- Holds a lift's worm pair and the foot of its upright ball screw.
- Datum: screw axis at the mounting plane, z up.
- Screw bearings: a pair, 28 mm outside and 16 mm high together, from z = 67 to 83; a cap with a 1.5 mm spigot closes them from above through a 0.5 mm shim, held by four M4 screws on a 40 mm circle, at 45° to the axes. An M12 lock nut lies below.
- Wheel: 44.6 mm across, z = 47 to 57. Worm: 20 mm across, along y at x = 30, z = 52.
- Worm bearings: a 28 mm pair at y = -59 to -43, and one of 22 mm at y = 24.5 to 31.5, behind a cap with three M3 screws on a 32 mm circle, one of them straight below the worm's axis. The motor housing's 28 mm spigot enters at y = -63, with M4 screws at x = 30 ± 10, z = 52 ± 24.
- Base: M6 at (-42.5, ±22), (67.5, 22), (67.5, -50); 6 mm dowels at (45, -15), (12, -50).
- An 8 mm rod stands at (-29, -55), and 16 mm guide rods at (±101, 0); the ball nut's screw heads descend to z = 94.
- Screw force: 1,200 N, peak 2,400 N. Grease from outside. 30 yearly.

Both shafts must keep their 30 mm distance, so one block of 6061-T6 holds all three bearing seats. It is milled on four sides and drilled on a fifth. Both worm seats are cut from the motor's side: a 22 mm bore runs right through, opened to 28 mm for the paired bearings. The 20 mm worm passes through the same bore.

The screw's bearings drop in from above onto a ledge around a 23 mm hole, which takes the lifted weight directly. A 52 mm room, open below, gives the wheel 3.7 mm all round and lets it go in from underneath.

The body is 85 mm high, which leaves room for a cap under the nut. Its long nose starts at x = 0, so the rod on the left stands free. Feet 14 mm thick take the screws from above. The grease nipple's thread is in the top face at (36, 0), and its 3 mm way leads down into the worm's bore; with the lift raised, a gun reaches it there. In the right face the nipple would point straight at the guide rod at x = 101, only 33 mm from the face, and no grease gun would go on in line. In the left face, an M4 hole at z = 60.5 lets old grease out and a key in to the lock nut.

The part in FreeCAD (millimetres):

```python
"""Gearbox."""

import math
import FreeCAD as App
import Part
from FreeCAD import Vector

WAYS = {"-X": (-1, 0, 0), "+Y": (0, 1, 0), "-Y": (0, -1, 0), "+Z": (0, 0, 1), "-Z": (0, 0, -1)}


def corners(u, v):
    return [(a * u, b * v) for a in (-1, 1) for b in (-1, 1)]


def circle(d, count, start=0):
    angles = [math.radians(start + 360 * k / count) for k in range(count)]
    return [(d / 2 * math.cos(a), d / 2 * math.sin(a)) for a in angles]


def on(side, level, points=((0, 0),)):
    """Places on the face that looks to `side`, each with the way into it; points give the other two coordinates."""
    k = "XYZ".index(side[1])
    return [(Vector(*p[:k], level, *p[k:]), Vector(*WAYS[side]) * -1) for p in points]


PITCH = {3: 0.5, 4: 0.7, 6: 1}
CLEARANCE = {6: 6.6}
PIN_SLOT = dict(play=0.02, slack=1, lead_in=0.3)  # a dowel's slot is so much wider and longer than the dowel
NUT_LOCK = dict(at=6.5)  # the set screw in the side of an RN12, from the nut's bearing face
NIPPLE = dict(m=6, length=6, way=3)  # DIN 3405 D1, flush. Every worm pair is packed with NLGI 2 lithium grease and topped up through one
BEARINGS = {"7001": (12, 28, 8), "608": (8, 22, 7)}
LEAD_IN = 0.5
COARSE_WORM = 1
WORM_QUOTIENT = 18
THRUST_SEAT, THRUST_CLEAR, THRUST_SPIGOT = BEARINGS["7001"][1], 23, 4
THRUST_PAIR = 2 * BEARINGS["7001"][2]
THRUST_DEPTH = THRUST_PAIR + THRUST_SPIGOT
HOUSING = dict(lift_screws=corners(10, 24))
PLATE_T = 18
LIFT_TEETH = 42
LIFT_CENTRES, LIFT_WORM_Z = COARSE_WORM * (LIFT_TEETH + WORM_QUOTIENT) / 2, 52
GEARBOX = dict(left=-35, right=60, back=34, front=-35, nose=-63, nose_left=0, height=85, room=52, room_h=65, foot=15, foot_t=14,
               screws=[(-42.5, -22), (-42.5, 22), (67.5, 22), (67.5, -50)], dowels=[(45, -15), (12, -50)], cap_screws=circle(40, 4, 45))
CAP_SPIGOT = 2
WORM_CAP_SCREWS = circle(32, 3, 90)
LIFT_SHOULDER_Z = PLATE_T + GEARBOX["height"] - CAP_SPIGOT


def drilled(places, d, depth):
    return [Part.makeCylinder(d / 2, depth, point, way) for point, way in places]


def countersunk(places, d, edge):
    return [Part.makeCone(d / 2 + edge, d / 2, edge, point, way) for point, way in places]


def tapped(places, m, depth, blind=True):
    """A thread at its major diameter; a blind one is drilled two pitches further."""
    holes = drilled(places, m, depth)
    if blind:
        holes += drilled(places, m - PITCH[m], depth + 2 * PITCH[m])
    return holes


def reamed(places, d, depth):
    return countersunk(places, d, 0.3) + drilled(places, d, depth) + drilled(places, d - 0.2, depth + 1)


def slot_prism(length, width, z, height):
    r = width / 2
    s = length / 2 - r
    a, b, c, d = Vector(-s, -r, z), Vector(s, -r, z), Vector(s, r, z), Vector(-s, r, z)
    outline = Part.Wire([
        Part.LineSegment(a, b).toShape(),
        Part.Arc(b, Vector(s + r, 0, z), c).toShape(),
        Part.LineSegment(c, d).toShape(),
        Part.Arc(d, Vector(-s - r, 0, z), a).toShape(),
    ])
    return Part.Face(outline).extrude(Vector(0, 0, height))


def hole_and_slot(points, d, depth):
    """Slips over two dowels: a reamed hole takes the first, and a slot that points at it the second, so that their distance may scatter."""
    hole, slot = points
    length, width, edge = d + PIN_SLOT["slack"], d + PIN_SLOT["play"], PIN_SLOT["lead_in"]
    mouth = slot_prism(length + 2 * edge, width + 2 * edge, -edge, 2 * edge)
    mouth = mouth.makeChamfer(edge, [e for e in mouth.Edges if e.CenterOfMass.z > edge - 0.01])
    angle = math.degrees(math.atan2(hole[1] - slot[1], hole[0] - slot[0]))
    cutters = [slot_prism(length, width, 0, depth), mouth]
    for cutter in cutters:
        cutter.rotate(Vector(0, 0, 0), Vector(0, 0, 1), angle)
        cutter.translate(Vector(slot[0], slot[1], 0))
    return reamed(on("-Z", 0, [hole]), d, depth) + cutters


def seat(places, d, depth):
    """A bored seat with its lead-in."""
    return countersunk(places, d, LEAD_IN) + drilled(places, d, depth)


def block(x0, x1, y0, y1, z0, z1):
    return Part.makeBox(x1 - x0, y1 - y0, z1 - z0, Vector(x0, y0, z0))


def grease_port(places, depth):
    return tapped(places, NIPPLE["m"], NIPPLE["length"] + 1) + drilled(places, NIPPLE["way"], depth)


LIFT_NIPPLE = on("+Z", GEARBOX["height"], [(36, 0)])  # beside the bearing cap; at the right face a guide rod would bar the grease gun
LIFT_RELIEF = on("-X", GEARBOX["left"], [(0, LIFT_SHOULDER_Z - PLATE_T - THRUST_PAIR - NUT_LOCK["at"])])


def make_gearbox():
    """Screwed down by its feet. With the screw out of the relief hole, old grease leaves there and a key reaches the lock nut's set screw."""
    g, worm = GEARBOX, [(LIFT_CENTRES, LIFT_WORM_Z)]
    left, right = g["left"] - g["foot"], g["right"] + g["foot"]
    front, back, nose, nose_left, height = g["front"], g["back"], g["nose"], g["nose_left"], g["height"]

    r = 10
    start, end = Vector(nose_left - r, front, 0), Vector(nose_left, front - r, 0)
    middle = Vector(nose_left - r + r * math.sqrt(0.5), front - r + r * math.sqrt(0.5), 0)
    sides = Part.makePolygon([end, Vector(nose_left, nose, 0), Vector(right, nose, 0), Vector(right, back, 0),
                              Vector(left, back, 0), Vector(left, front, 0), start])
    plan = Part.Wire([Part.Arc(start, middle, end).toShape()] + sides.Edges)
    box = Part.Face(plan).extrude(Vector(0, 0, height))
    for x0, x1 in ((left, g["left"]), (g["right"], right)):
        box = box.cut(block(x0, x1, nose, back, g["foot_t"], height))

    worm_cap_screws = [(LIFT_CENTRES + x, LIFT_WORM_Z - y) for x, y in WORM_CAP_SCREWS]
    lift_screws = [(LIFT_CENTRES + x, LIFT_WORM_Z + y) for x, y in HOUSING["lift_screws"]]
    holes = drilled(on("-Z", 0), g["room"], g["room_h"])
    holes += drilled(on("+Z", height), THRUST_CLEAR, height)
    holes += seat(on("+Z", height), THRUST_SEAT, THRUST_PAIR + CAP_SPIGOT)
    holes += tapped(on("+Z", height, g["cap_screws"]), 4, 9)
    holes += drilled(on("-Z", 0, g["screws"]), CLEARANCE[6], g["foot_t"])
    holes += hole_and_slot(g["dowels"], 6, 9)
    holes += seat(on("-Y", nose, worm), THRUST_SEAT, THRUST_DEPTH)
    holes += seat(on("+Y", back, worm), BEARINGS["608"][1], back - nose)
    holes += tapped(on("+Y", back, worm_cap_screws), 3, 7)
    holes += tapped(on("-Y", nose, lift_screws), 4, 12)
    holes += grease_port(LIFT_NIPPLE, height - LIFT_WORM_Z)
    holes += tapped(LIFT_RELIEF, 4, -g["left"], blind=False)
    for hole in holes:
        box = box.cut(hole)
    return box.removeSplitter()


result = make_gearbox()
Part.show(result)
```
